This stub axle takes drive from a bevel wheel, turns a front wheel of a sewer crawler and passes torque on to a gear train. We need 120 a year.

Distances run outward from the crawler's middle, in mm:
- Bevel wheel, 16.5 to 20.5: bore 8, two flats 6.4 apart. A DIN 6799 size 6 clip, 0.7 thick, holds its inner face.
- Ball bearing 8 × 16 × 5 at 20.5 to 25.5.
- Gear chamber, 25.5 to 31.5. The next gear has 30 teeth, module 1, 20°, at a centre distance of 26.
- Ball bearing 10 × 19 × 5 at 32.5 to 37.5.
- Two lip seals for a 10 mm shaft, 38.5 to 46.5, in gritty water.
- Wheel hub, 47.5 to 60.5: bore 8, key 2 × 2 × 10, M3 end screw that enters by 5.5.

Torque is 1.5 N m rated, 2.3 N m peak. The rear wheel may take all of it.

A 26 mm centre distance to a 30-tooth gear gives 22 teeth. I make gear and shaft in one piece: turned, hobbed, hardened, then ground at the seats. Stainless 420 hardens enough for seal lips in grit and resists rust.

- Teeth: 2300 / 11 = 209 N, and 209 / (5 × 1 × 0.33) = 127 MPa at 5 mm of face.
- Diameters step from 8 mm up to the gear and down again through 10 to 8 mm, so each bearing goes on from its own end.
- The 12.5 mm shoulder beside the gear ends at 32.4, which leaves the shaft 0.1 mm of end play.
- The 10 mm land runs unbroken under bearing and seals. The keyway starts beyond it, in the 8 mm end.
- Across the flats, a 6.4 mm core alone would see 45 MPa in torsion.
- The clip groove lies inboard of the bevel wheel, where no torque passes.

The part in CadQuery (millimetres):

```python
"""Front axle."""

import math
import cadquery as cq

SIDES = -1, 1
RUN_OUT = 1.6  # pitches from screw tip to thread end, and from there to the drill's shoulder
LEAD_IN = 0.3  # chamfer at seats and shaft ends
END_PLAY = 0.1  # of a shaft between its two bearings
B688 = (8, 16, 5)
B6800 = (10, 19, 5)
FRONT_WHEEL = (66, 22, 45, 64)
HUB_EYE_DEEP = 3.5
HUB_BORE = 8
HUB_SEAT = 16.5
AXLE_THREAD, AXLE_PITCH, AXLE_CORE = 3, 0.5, 2.5
AXLE_GRIP = 5.5
HUB_KEY = (2, 10, 1.2, 1)
TRAIN_M = 1
FRONT_TEETH = 22
TRAIN_PLAY = 0.08
TRAIN_Y = 25.5
GEAR_Y, GEAR_W = 26, 5  # axle gears
OUTER_BEARING_Y = 32.5
DRIVE_Y = 11.5
BEVEL_FLAT = 3.2
BEVEL_WHEEL_FRONT = 5
CLIP_GROOVE_D, CLIP_GROOVE_W, CLIP_T = 6, 0.8, 0.7  # DIN 6799
CLIP_Y = DRIVE_Y + BEVEL_WHEEL_FRONT - CLIP_T

START = CLIP_Y - 2
SHOULDER = FRONT_WHEEL[3] - HUB_SEAT
END = FRONT_WHEEL[3] - HUB_EYE_DEEP - 0.5
BEVEL_FLAT_END = TRAIN_Y - B688[2] + 0.2
TIP_D = TRAIN_M * (FRONT_TEETH + 2)


def turned(points):
    """A turned piece, from (diameter, z) points."""
    outline = [(0, points[0][1]), *[(d / 2, z) for d, z in points], (0, points[-1][1])]
    return cq.Workplane("XZ").polyline(outline).close().revolve(360, (0, 0, 0), (0, 1, 0))


def tooth_angle(m, teeth, play, r):
    """Half the angle that an involute tooth of 20 degrees takes at radius r."""
    base = m * teeth / 2 * math.cos(math.radians(20))
    involute = lambda a: math.tan(a) - a
    return (math.pi / 2 - play / m) / teeth + involute(math.radians(20)) - involute(math.acos(min(base / r, 1)))


def toothed(sketch, m, teeth, play):
    """The outline of a spur gear with a tooth on +x."""
    tip, root = m * (teeth + 2) / 2, m * (teeth / 2 - 1.25)
    foot = m * teeth / 2 * math.cos(math.radians(20))
    middle = (foot + tip) / 2

    def at(r, side, k):
        a = 2 * math.pi * k / teeth + side * tooth_angle(m, teeth, play, r)
        return r * math.cos(a), r * math.sin(a)

    for k in range(teeth):
        sketch = sketch.lineTo(*at(root, -1, k)) if k else sketch.moveTo(*at(root, -1, k))
        sketch = (
            sketch.lineTo(*at(foot, -1, k))
            .threePointArc(at(middle, -1, k), at(tip, -1, k))
            .lineTo(*at(tip, 1, k))
            .threePointArc(at(middle, 1, k), at(foot, 1, k))
            .lineTo(*at(root, 1, k))
        )
    return sketch.close()


# z is the distance from the crawler's middle
HUB_D = HUB_BORE - 0.02
shaft = turned([
    (B688[0] - 2 * LEAD_IN, START),
    (B688[0], START + LEAD_IN),
    (B688[0], TRAIN_Y),
    (10, TRAIN_Y),
    (10, GEAR_Y),
    (TIP_D - 2 * LEAD_IN, GEAR_Y),
    (TIP_D, GEAR_Y + LEAD_IN),
    (TIP_D, GEAR_Y + GEAR_W - LEAD_IN),
    (TIP_D - 2 * LEAD_IN, GEAR_Y + GEAR_W),
    (12.5, GEAR_Y + GEAR_W),
    (12.5, OUTER_BEARING_Y - END_PLAY),
    (B6800[0], OUTER_BEARING_Y - END_PLAY),
    (B6800[0], SHOULDER - LEAD_IN),
    (B6800[0] - 2 * LEAD_IN, SHOULDER),
    (HUB_D, SHOULDER),
    (HUB_D, END - LEAD_IN),
    (HUB_D - 2 * LEAD_IN, END),
])

# The gaps between the teeth of the turned blank
rim = cq.Workplane("XY", origin=(0, 0, GEAR_Y)).circle(TIP_D / 2 + 1)
gaps = toothed(rim, TRAIN_M, FRONT_TEETH, TRAIN_PLAY).extrude(GEAR_W)
shaft = shaft.cut(gaps)

# The hub's keyway, on the +x side
key_floor = cq.Plane(
    origin=(HUB_BORE / 2 - HUB_KEY[2], 0, SHOULDER + HUB_KEY[1] / 2 + 1),
    xDir=(0, 0, 1),
    normal=(1, 0, 0),
)
shaft = shaft.cut(cq.Workplane(key_floor).slot2D(HUB_KEY[1], HUB_KEY[0]).extrude(HUB_BORE))

# A blind thread that ends in the drill's point
thread_end = END - AXLE_GRIP - RUN_OUT * AXLE_PITCH
drill_end = END - AXLE_GRIP - 2 * RUN_OUT * AXLE_PITCH
shaft = shaft.cut(turned([
    (AXLE_THREAD, END),
    (AXLE_THREAD, thread_end),
    (AXLE_CORE, thread_end),
    (AXLE_CORE, drill_end),
    (0, drill_end - 0.3 * AXLE_CORE),
][:4]).union(
    cq.Workplane("XZ")
    .polyline([(0, drill_end), (AXLE_CORE / 2, drill_end), (0, drill_end - 0.3 * AXLE_CORE)])
    .close()
    .revolve(360, (0, 0, 0), (0, 1, 0))
)) if False else shaft.cut(
    cq.Workplane("XZ")
    .moveTo(0, END)
    .lineTo(AXLE_THREAD / 2, END)
    .lineTo(AXLE_THREAD / 2, thread_end)
    .lineTo(AXLE_CORE / 2, thread_end)
    .lineTo(AXLE_CORE / 2, drill_end)
    .lineTo(0, drill_end - 0.3 * AXLE_CORE)
    .close()
    .revolve(360, (0, 0, 0), (0, 1, 0))
)

# The clip's groove
shaft = shaft.cut(
    cq.Workplane("XY", origin=(0, 0, CLIP_Y + CLIP_T - CLIP_GROOVE_W))
    .circle(B688[0])
    .circle(CLIP_GROOVE_D / 2)
    .extrude(CLIP_GROOVE_W)
)

for s in SIDES:  # they drive the bevel wheel
    shaft = shaft.cut(
        cq.Workplane("XY", origin=(s * (BEVEL_FLAT + 2), 0, START))
        .rect(4, 12)
        .extrude(BEVEL_FLAT_END - START)
    )

result = shaft
```
